- Two of these keep a prosthetic ankle centred sideways, one at each end of the swinging hub.
- The hub is 27 mm across and turns with a 15 mm shaft.
- Facing it on each side, 1.5 mm away, stands an anodised aluminium boss 26 mm across. Its bearing bore opens to 21.6 mm at the mouth.
- The piece turns with the shaft and rubs on the boss, through up to 30° at every step.
- Total end play of the hub: 0.1 mm.
- Grease from the needle bearing reaches the face.
- 40 a year.

This is a thrust washer that rubs slowly back and forth on anodised aluminium. Phosphor bronze runs well there with little grease, and at this number it is simply turned.

The outside is 24 mm: inside the boss's 26 mm edge, and 1.2 mm beyond the bearing's mouth all round, which is the ring that rubs. The bore is 14.97 mm, a press fit on the 15 mm shaft, so that wear happens at the outer face and not on the shaft.

Thickness sets the play. Each side has 1.5 mm, and 1.45 mm of washer leaves 0.05 mm, or 0.1 mm for both. The faces are ground to that size. The edges of one face are chamfered; that face leads when the washer is pressed on.

The part in FreeCAD (millimetres):

```python
"""Spacer."""

import FreeCAD as App
import Part
from FreeCAD import Vector

ANKLE_NEEDLES = (15, 21, 12)
ROCKER_SEAT_D = ANKLE_NEEDLES[0] - 0.03
SPACER = [(ROCKER_SEAT_D, 0, 0.2), (24, 0, 0.3), (24, 1.45), (ROCKER_SEAT_D, 1.45)]  # thrust washer, ground to leave 0.1 of end play


def half_section(corners):
    points = [Vector(c[0] / 2, 0, c[1]) for c in corners]
    outline = []
    for i, c in enumerate(corners):
        p = points[i]
        if len(c) == 3:
            size = c[2]
            to_previous = (points[i - 1] - p).normalize()
            to_next = (points[(i + 1) % len(points)] - p).normalize()
            outline += [p + to_previous * size, p + to_next * size]
        else:
            outline.append(p)
    return Part.Face(Part.makePolygon(outline + outline[:1]))


corners = SPACER

result = half_section(corners).revolve(Vector(0, 0, 0), Vector(0, 0, 1), 360)
Part.show(result)
```
